- Steadies a sump drain valve while its handle is turned, so that the pipe it hangs from is not strained.
- x from the cabinet's left face, y from its front, z from the bench.
- The valve lies along x at y 320, z 124. Its round end, 30 mm across, begins at x 14, and the thicker body at x 22. It is already in place when the saddle is fitted, from behind.
- The valve hangs from an upright pipe at x 134. Turning takes about 1 N m, about an axis along y.
- The left wall's inner face is at x 10. It has a clearance hole for an M5 screw at y 353, z 146.
- The base floor's top is at z 50. A block on the wall begins at z 159.
- Drips of ferric chloride. 60 a year.

Turning the handle tries to lift or lower the valve's end. From the pipe at x 134 to the end held at x 17 the lever is 117 mm, so the saddle takes 1 / 0.117 = 8.5 N. That is a small load, and a routed piece of 10 mm PVC bears it and stands the drips.

The valve is there first, so the saddle has a slot 30.4 mm wide, open to the front, and slides on from behind. The slot's round end is centred on the valve, and its flanks run 6 mm past the centre, which holds the end both up and down. A slot exactly as wide as the valve's end would leave no play to slide it on, so this one is 0.2 mm wider on each side.

Against the wall the plate reaches x 20. It grips 6 mm of the round end and stays 2 mm clear of the body.

It is 106 mm high and stands on the base floor, so a single M5 screw, tapped into the plate, is enough: the floor keeps it from turning. Its top stays 3 mm below the block.

The part in build123d (millimetres):

```python
"""Valve saddle. Here x and y are the cabinet's y and z; z runs inward from the left wall's inner face, the cabinet's x 10."""

from build123d import *

CUT = Mode.SUBTRACT
WALL = 10
BASE_Z = 50
SADDLE, SADDLE_SCREW = (314, 360, BASE_Z, 156), (353, 146)
VALVE_END = 30
SLIP = 0.4  # play of what slides on by hand
DRAIN_Y = 320
DRAIN_Z = 124


def span(u0, u1, v0, v1, r=0, grow=0, mode=Mode.ADD):
    """A rectangle between four edges, in the open sketch."""
    w, h = u1 - u0 + 2 * grow, v1 - v0 + 2 * grow
    with Locations(((u0 + u1) / 2, (v0 + v1) / 2)):
        RectangleRounded(w, h, r + grow, mode=mode) if r else Rectangle(w, h, mode=mode)


def holes(d, *places):
    """Round holes in the open sketch."""
    with Locations(*places):
        Circle(d / 2, mode=CUT)


with BuildPart() as saddle:
    with BuildSketch():
        span(*SADDLE)
        with Locations((DRAIN_Y - VALVE_END / 2, DRAIN_Z)):
            SlotCenterToCenter(VALVE_END, VALVE_END + SLIP, mode=CUT)
        holes(5, SADDLE_SCREW)
    extrude(amount=WALL)

result = saddle.part
```
